A fitter must be able to move a hung cabinet door sideways, by raising or lowering the hinge's arm on its mounting plate. This part links the two and sets the distance, 2 mm either way from the middle.

Heights are from the arm's back, downward.
- Arm: an M7 × 0.75 thread from 0.9 to 3.2 mm, its bore 6.25 mm.
- Plate: a slot 5 mm wide in a 1.2 mm web, its middle 8.2 mm down at mid-setting. Behind it there is room for a foot 6 mm across. The arm slides into it from the end.
- The arm tilts up to 3.7 degrees on the plate.

It is driven into the arm from above, before anything else is fitted. Fitters carry flat and size 2 cross screwdrivers. A push on the open door presses it against the web with about 175 N. 2,000,000 a year, in sight when the door is open.

One headed and rolled piece does it: a thread for the arm, then a neck and a foot that the plate's slot catches. It is C10C, cold-headed with the thread and neck rolled, and nickel-plated.

The neck is 4.9 mm in the 5 mm slot. It is 1.6 mm long for a 1.2 mm web, because the tilt alone takes up nearly 0.4 mm across the foot. The foot is 5.8 mm across, so it passes through the arm's 6.25 mm thread bore when the screw is driven in from above.

At mid-setting the top stands 0.8 mm above the arm's back. The thread runs down to 8.2 mm below the top; with the screw 2 mm further in, 1.5 mm of it is still engaged, two pitches. The domed top has a slot 1.1 mm wide and a size 2 cross recess 2.8 mm deep, so either screwdriver fits.

The model, in FreeCAD:

```python
"""Adjusting screw, z up from its top, which at mid-setting stands 0.8 above the arm's back."""

import math

import FreeCAD as App
import Part
from FreeCAD import Vector

THREAD_D = 7
CROWN_H = 0.5
DRIVE_W = 1.1
DRIVE_DEPTH = 1.2
CROSS_L, CROSS_CORE, CROSS_DEPTH, CONE_D, CONE_TIP = 5, 1, 2.8, 3.8, 1.4  # ISO 4757 size 2 recess; its wings have square ends
THREAD_L, THREAD_END, GROOVE_D, GROOVE_W, FOOT_D, FOOT_H = 8.2, 0.6, 4.9, 1.6, 5.8, 1.2
CROSS = [Vector(c * x - s * y, s * x + c * y, 0) for c, s in ((1, 0), (0, 1), (-1, 0), (0, -1))
         for x, y in ((CROSS_CORE, -DRIVE_W / 2), (CROSS_L / 2, -DRIVE_W / 2), (CROSS_L / 2, DRIVE_W / 2), (CROSS_CORE, DRIVE_W / 2))]

foot, rim = -THREAD_L - GROOVE_W, Vector(THREAD_D / 2, 0, -CROWN_H)
crown_r = (rim.x ** 2 + CROWN_H ** 2) / (2 * CROWN_H)
half_angle = math.asin(rim.x / crown_r) / 2
crown_mid = Vector(crown_r * math.sin(half_angle), 0, crown_r * (math.cos(half_angle) - 1))

outline = Part.makePolygon([
    Vector(0, 0, 0),
    Vector(0, 0, foot - FOOT_H),
    Vector(FOOT_D / 2, 0, foot - FOOT_H),
    Vector(FOOT_D / 2, 0, foot),
    Vector(GROOVE_D / 2, 0, foot),
    Vector(GROOVE_D / 2, 0, -THREAD_L),
    Vector(FOOT_D / 2, 0, -THREAD_L),
    Vector(THREAD_D / 2, 0, THREAD_END - THREAD_L),
    rim,
])
crown = Part.Arc(rim, crown_mid, Vector(0, 0, 0)).toShape()
profile = Part.Face(Part.Wire(outline.Edges + [crown]))
screw = profile.revolve(Vector(0, 0, 0), Vector(0, 0, 1), 360)

slot = Part.makeBox(2 * THREAD_D, DRIVE_W, 2 * DRIVE_DEPTH, Vector(-THREAD_D, -DRIVE_W / 2, -DRIVE_DEPTH))
screw = screw.cut(slot)
cross = Part.Face(Part.makePolygon(CROSS + CROSS[:1])).extrude(Vector(0, 0, -CROSS_DEPTH))
screw = screw.cut(cross)
screw = screw.cut(Part.makeCone(CONE_TIP / 2, CONE_D / 2, CROSS_DEPTH, Vector(0, 0, -CROSS_DEPTH)))

result = screw.removeSplitter()
Part.show(result)
```
